In an ankle brace, a nylon foot shell carries a heel lever and a hinged strut on its left side. This part joins the three. Datum: the ankle axis, x to the heel, z up.

- Strut: turns on a 6 mm sleeve with an 8 × 0.8 mm flange, pressed in from the ankle side at (0, 0). Its 12 mm bush flange runs on the outer face.
- Lever: lies on the same outer plane, with M4 screws at x = −3, 9 and 21, z = −18.5. The first and last sit in 6 mm dowel sleeves, also pressed in from inside, with 8 × 0.8 mm flanges.
- Load: the lever brings 280 N and 22 N m.
- Shell: glued on outside the part, except where strut and lever bear. Its heel also pulls down behind the lever's seat with about 450 N, which glue cannot bear.
- The ankle bone lies inside: at most 6 mm from inner face to outer plane, and nothing standing out inward.
- Light, and proof against sweat. 40 a year.

The lever's moment has to reach the pivot and the shell without loading glue at a point. On two dowels 24 mm apart, 22 N m plus the direct pull makes about 1.05 kN on the rear one, or 45 MPa on the hole's wall. That suits 7075-T6, milled from plate and painted.

The part is 5 mm thick only where something bears: an 11 mm boss at the pivot, a 10 mm wide bar under the lever, and a rib of the boss's width between them. The rest is a 1.5 mm web that reaches 48 mm forward, to spread the load into the shell over a large glued face. The bar's rounded rear end stands 3.5 mm proud of the web, so a strap of the shell can hang on it.

The three sleeve holes are recessed 0.8 mm from inside, which keeps the flanges flush. The middle hole is tapped M4. The outer edges have 0.5 mm chamfers to lead strut and lever on. Two 9 mm holes pierce the web.

The model, in CadQuery:

```python
"""Hinge plate left, built on its inner face from the ankle axis: X to the heel, Y up (the brief's z), Z outward."""

import math
import cadquery as cq

LEAD = 0.3  # lead-in of the sleeve holes
FIT_D = 6
FIT_FLANGE = (8, 0.8)
FIT_FLANGE_PLAY = 0.2
LEVER_Z = -18.5
LEVER_SCREWS = [(x, LEVER_Z) for x in (-3, 9, 21)]
LEVER_DOWELS = LEVER_SCREWS[::2]
HINGE_T, HINGE_WEB, HINGE_BOSS_D, HINGE_BAR_W, HINGE_LEAD, HINGE_BLEND = 5, 1.5, 11, 10, 0.5, 4.5
HINGE_CORNERS = [(3, 8.5, 5.6), (-24, -1, 20), (-56, -26, 4), (19, -26, 12), (30, -19, 5.2)]
HINGE_KEYS, HINGE_KEY_D = [(-30, -17), (-16, -10)], 9


def rounded(corners, height):
    """A polygon of (x, y, radius) corners, counter-clockwise."""
    body = cq.Workplane("XY").polyline([corner[:2] for corner in corners]).close().extrude(height)
    for x, y, radius in corners:
        if radius:
            body = body.edges(cq.selectors.NearestToPointSelector((x, y, height / 2))).fillet(radius)
    return body


def hinge_bosses():
    first, middle, last = LEVER_SCREWS
    r = HINGE_BOSS_D / 2
    bar = (
        cq.Workplane("XY")
        .center(*middle)
        .slot2D(math.dist(first, last) + HINGE_BAR_W, HINGE_BAR_W)
        .extrude(HINGE_T)
    )
    return (
        cq.Workplane("XY")
        .moveTo(-r, LEVER_Z)
        .lineTo(-r, 0)
        .threePointArc((0, r), (r, 0))
        .lineTo(r, LEVER_Z)
        .close()
        .extrude(HINGE_T)
        .union(bar)
        .edges("|Z")
        .edges(cq.selectors.BoxSelector((-r - 0.1, LEVER_Z + 0.1, 0), (r + 0.1, -1, HINGE_T)))
        .fillet(HINGE_BLEND)
    )


plate = rounded(HINGE_CORNERS, HINGE_WEB).union(hinge_bosses())
plate = plate.faces(">Z").edges().chamfer(HINGE_LEAD)  # leads strut and lever in

flange_r = (FIT_FLANGE[0] + FIT_FLANGE_PLAY) / 2
sleeve = (
    cq.Workplane("XZ")
    .polyline([
        (0, 0),
        (flange_r, 0),
        (flange_r, FIT_FLANGE[1]),
        (FIT_D / 2 + LEAD, FIT_FLANGE[1]),
        (FIT_D / 2, FIT_FLANGE[1] + LEAD),
        (FIT_D / 2, HINGE_T),
        (0, HINGE_T),
    ])
    .close()
    .revolve(360, (0, 0, 0), (0, 1, 0))
)
for x, y in [(0, 0), *LEVER_DOWELS]:
    plate = plate.cut(sleeve.translate((x, y, 0)))

plate = plate.cut(cq.Workplane("XY").pushPoints([LEVER_SCREWS[1]]).circle(4 / 2).extrude(HINGE_T))
plate = plate.cut(cq.Workplane("XY").pushPoints(HINGE_KEYS).circle(HINGE_KEY_D / 2).extrude(HINGE_T))

result = plate
```
